- Front closure of a tubular electronics housing on an underwater robot, rated for 100 m (10 bar). All cables enter here, and the electronics slide out with it.
- Datum: the tube's axis and its end face.
- Tube: aluminium, 120 mm outside, 111 mm bore down to 28 mm from the end, 110 mm beyond. For the first 10 mm its mouth is 113 mm; over the next 3 mm it tapers to the bore. Three 4.5 mm holes pierce it 5 mm from the end, one at the top and the others at 120 degrees.
- Eleven cable connectors and one depth sensor: M12 x 1.5 studs up to 9 mm long, hexagons up to 17 mm, plugs 16 mm across. Leads pass inward.
- The electronics tray has a flange that bears 26 mm inside the tube, with M4 holes at 14 mm either side, 38.5 mm below the axis.
- Opened for service.
- 30 a year.

One cap that carries both tray and connectors lets everything be wired on the bench. It is turned from 6061-T6, like the tube, so the two do not corrode each other, and is anodised.

The sea presses it shut with 1.0 MPa × π/4 × 111² = 9.7 kN. A 124 mm flange, 8 mm thick, puts that on the tube's end; three radial M4 screws only keep the cap from sliding out.

The spigot is 26 mm long. Two 2 mm O-rings lie behind the screws, squeezed by 20 per cent. The wider front of the spigot fills the mouth, so the seals pass the screw holes without touching them.

Twelve ports stand in rows of three, four, three and two, 22 mm apart and offset by half a pitch. Neighbouring plugs keep about 6 mm for fingers. Each thread is 12 mm deep, with an 8 mm hole for the leads. The lowest part of the face stays free for the tray's two threads.

CAD program (FreeCAD, mm):

```python
"""Pod cap. Carries the tray and every connector: all is wired on the bench, and slides into the tube as one.

Z runs along the tube's axis and out of the tube, from 0 at its end face; Y points to the top.
"""

import FreeCAD as App
import Part
from FreeCAD import Vector
from math import cos, hypot, radians, sin

POD_D = 120
POD_BORE = 111
POD_FACE, POD_SPIGOT, POD_SCREW_Z, POD_MOUTH_D, POD_MOUTH_L, POD_RINGS = 8, 26, 5, 113, 10, (-15.5, -22)
POD_PORT_PITCH = 22
POD_ROWS_Y = (-15, 4, 23, 42)
POD_ROW_PORTS = (3, 4, 3, 2)
TRAY_SCREWS = [(-14, -38.5), (14, -38.5)]
PITCH = {3: 0.5, 4: 0.7, 5: 0.8, 6: 1, 8: 1.25, 10: 1.5, 12: 1.75, 16: 2}
DRILL_POINT = 0.3  # of a twist drill, in diameters
M12F = (12, 1.5)
UP = Vector(0, 0, 1)
DOWN = Vector(0, 0, -1)


def turned(profile):
    """A solid of revolution about Z from corners (r, z)."""
    points = [Vector(r, 0, z) for r, z in profile]
    face = Part.Face(Part.makePolygon(points + points[:1]))
    return face.revolve(Vector(0, 0, 0), UP, 360)


def tapped(at, along, thread, depth):
    """The cutter for a blind tapped hole, with its core drilled two pitches deeper."""
    d, pitch = thread if isinstance(thread, tuple) else (thread, PITCH[thread])
    core = d - pitch
    core = round(core, 1) if core < 13 else round(2 * core) / 2  # The drill's diameter.
    drilled = depth + 2 * pitch
    cutter = turned([(0, 0), (d / 2, 0), (d / 2, depth), (core / 2, depth),
                     (core / 2, drilled), (0, drilled + DRILL_POINT * core)])
    cutter.Placement = App.Placement(at, App.Rotation(UP, along))
    return cutter


def chamfered(profile):
    """A turned profile of (r, z) or (r, z, chamfer), as plain corners."""
    corners = []
    for k, p in enumerate(profile):
        if len(p) == 2:
            corners.append(p)
            continue
        for q in (profile[k - 1], profile[(k + 1) % len(profile)]):
            share = p[2] / hypot(q[0] - p[0], q[1] - p[1])
            corners.append((p[0] + (q[0] - p[0]) * share, p[1] + (q[1] - p[1]) * share))
    return corners


def circle_of(radius, count, start=0):
    return [(radius * cos(radians(start + 360 * k / count)), radius * sin(radians(start + 360 * k / count))) for k in range(count)]


def row(count, pitch):
    return [(k - (count - 1) / 2) * pitch for k in range(count)]


def seal_groove(r, z, way):
    """The corners of a groove for a 2 mm O-ring in a spigot of radius r, about z, in the profile's direction."""
    return [(r, z - way * 1.325), (r - 1.55, z - way * 1.325), (r - 1.55, z + way * 1.325), (r, z + way * 1.325)]


POD_R, POD_SPIGOT_R, POD_PILOT_R = POD_D / 2, POD_BORE / 2 - 0.04, POD_MOUTH_D / 2 - 0.1
POD_SCREW_WAYS = circle_of(1, 3, 90)
POD_CAP = [(0, -POD_SPIGOT), (POD_SPIGOT_R, -POD_SPIGOT, 0.8), *seal_groove(POD_SPIGOT_R, POD_RINGS[1], 1), *seal_groove(POD_SPIGOT_R, POD_RINGS[0], 1), (POD_SPIGOT_R, -POD_MOUTH_L),
           (POD_PILOT_R, 1 - POD_MOUTH_L), (POD_PILOT_R, 0), (POD_R + 2, 0, 0.5), (POD_R + 2, POD_FACE, 1), (0, POD_FACE)]
POD_PORTS = [(x, y) for y, count in zip(POD_ROWS_Y, POD_ROW_PORTS) for x in row(count, POD_PORT_PITCH)]


def pod_cap_holes(ports):
    return ([Part.makeCylinder(8 / 2, POD_FACE + POD_SPIGOT, Vector(*p, POD_FACE), DOWN) for p in ports]
            + [tapped(Vector(*p, POD_FACE), DOWN, M12F, 12) for p in ports]
            + [tapped(Vector(POD_PILOT_R * u, POD_PILOT_R * v, -POD_SCREW_Z), Vector(-u, -v, 0), 4, 8) for u, v in POD_SCREW_WAYS])


POD_CAP_HOLES = pod_cap_holes(POD_PORTS) + [tapped(Vector(*p, -POD_SPIGOT), UP, 4, 10) for p in TRAY_SCREWS]

piece = turned(chamfered(POD_CAP))
for hole in POD_CAP_HOLES:
    piece = piece.cut(hole)

result = piece
Part.show(result)
```
